On a camera drone, each battery rides on a tray above the upper deck, and four of these pieces carry each tray. The deck is 2.5 mm thick and the tray 3 mm, both with 3.2 mm holes, and the tray's underside lies 15 mm above the deck's top face. An M3 x 8 button-head screw comes up through the deck and a countersunk M3 x 8 comes down through the tray, flush with its top. A pack and tray weigh about 0.9 kg and land at up to 3 g, outdoors; 1,600 pieces are needed a year.

The load is small: 0.9 x 9.81 x 3 / 4 is about 7 N a post. What matters is equal length, so that the tray sits flat, and threads that survive repeated removal. I turn the post from 6061 bar, 7 mm across and 15 mm long. That leaves a 2 mm wall round an M3 thread and a good seat round each 3.2 mm hole.

The screws enter 5.5 mm from the deck and about 5 mm from the tray, so their tips stay more than 4 mm apart. Two blind threads with drill room would leave less than 2 mm between them, so I tap 7.5 mm from each end and let the threads meet. Both ends get a 0.3 mm chamfer, which keeps burrs off the plates. Anodising protects the post outdoors.

The model, in build123d:

```python
"""Tray post."""

from build123d import *

PITCH = {2: 0.4, 3: 0.5, 4: 0.7, 5: 0.8, 6: 1.0}
EDGE_BREAK = 0.3
POST_D, POST_THREAD = 7, 7
TRAY_POST = 15
ABOVE = (Align.CENTER, Align.CENTER, Align.MIN)


def bore(at, way, d, depth, lead=0.0):
    """A flat-bottomed hole from a face, with a lead-in chamfer only where lead is given; this post has none."""
    with Locations(Plane(at, z_dir=way)):
        Cylinder(d / 2, depth, align=ABOVE, mode=Mode.SUBTRACT)
        if lead:
            Cone(d / 2 + lead, d / 2, lead, align=ABOVE, mode=Mode.SUBTRACT)


def tapped(at, way, d, depth):
    """A thread from a face, its core drilled three pitches deeper. Here the two threads meet, and the hole runs through."""
    bore(at, way, d, depth)
    bore(at, way, d - PITCH[d], depth + 3 * PITCH[d])


length = TRAY_POST

with BuildPart() as piece:
    Cylinder(POST_D / 2, length, align=ABOVE)
    chamfer(piece.edges().filter_by(GeomType.CIRCLE), EDGE_BREAK)
    depth = POST_THREAD if length > 3 * POST_THREAD else length / 2
    tapped((0, 0, 0), (0, 0, 1), 3, depth)
    tapped((0, 0, length), (0, 0, -1), 3, depth)

result = piece.part
```
